- Joins the gas nozzle of a laser welding head to the block above it. The beam and the argon both pass through.
- Datum: the block's flat lower face. The block has an M30 × 1.5 thread, 16 deep, on the beam's axis.
- The beam narrows downward. It is at most 15.8 wide at 12 above the datum, and its focus is 146 below.
- The nozzle has an M24 × 1.5 stem. In its middle setting the stem's top is 10 below the datum. It must screw 4 mm up or down from there to set the focus.
- A lock nut on the stem tightens against this part, 26 below the datum.
- Heat and spatter from the weld; taken off by hand for cleaning.
- 300 a year.

Everything here is round and threaded, so it is one turned piece. 303 stainless machines well and stands heat and spatter.

The upper stud is M30 × 1.5 and 12 long, so it can't bottom in the 16 mm thread. A relief groove 3.15 wide at its root lets the shoulder seat flat on the block.

The body is 26 long, down to the lock nut. Its M24 × 1.5 thread is 20 deep from below, so it ends 6 below the datum. In the middle setting the stem has 16 engaged. Screwed up by 4 it uses all 20, and screwed down by 4 it keeps 12, half its diameter.

The way through the stud is 16, just over the beam's 15.8 at its top; below that the beam only gets narrower. That leaves 7 of wall to the thread's crest and 5.9 at the relief groove. The thinnest place is the neck, where the groove's corner comes within 2.8 of the corner of the 22.5 bore below. That is still a ring of about 220 mm² of steel, ample for a stud tightened by hand.

The outside is 56, wide enough to grip by hand, with a 2 mm chamfer at the lower edge. Smooth, it would slip in the hand, so the 23 between the chamfers has a diamond knurl of 1 mm pitch, rolled on the lathe. The 56 is measured over the knurl. The program draws that stretch as a plain cylinder and names the knurl in a comment, which the drawing must repeat as a note.

CAD program (CadQuery, mm):

```python
"""Nozzle collar."""

import cadquery as cq

COLLAR_LENGTH = 26  # diamond knurl of 1 mm pitch between the outer chamfers, drawn plain at its size over the knurl
HEAD_LENGTH = 12
COLLAR_THREAD = (24, 1.5, 20)  # size, pitch, length
COLLAR_RELIEF = (13.9, 3.15)  # radius, width

size, _, length = COLLAR_THREAD
relief_radius, relief_width = COLLAR_RELIEF

# knurled collar
collar = (
    cq.Workplane("XY")
    .circle(28)
    .extrude(-COLLAR_LENGTH)
    .faces("<Z").edges().chamfer(2)
    .faces(">Z").edges().chamfer(1)
)

# head, with its relief groove against the collar
collar = (
    collar.faces(">Z").workplane()
    .circle(relief_radius)
    .extrude(relief_width)
    .faces(">Z").workplane()
    .circle(15)
    .extrude(HEAD_LENGTH - relief_width)
    .faces(">Z").edges().chamfer(1.2)
)

# bore
collar = (
    collar.faces(">Z").workplane()
    .hole(16)
    .faces(">Z").edges(cq.selectors.RadiusNthSelector(0)).chamfer(0.5)
)

# thread, from the open end
collar = collar.faces("<Z").workplane().cboreHole(22.5, size, length, 25)

result = collar
```
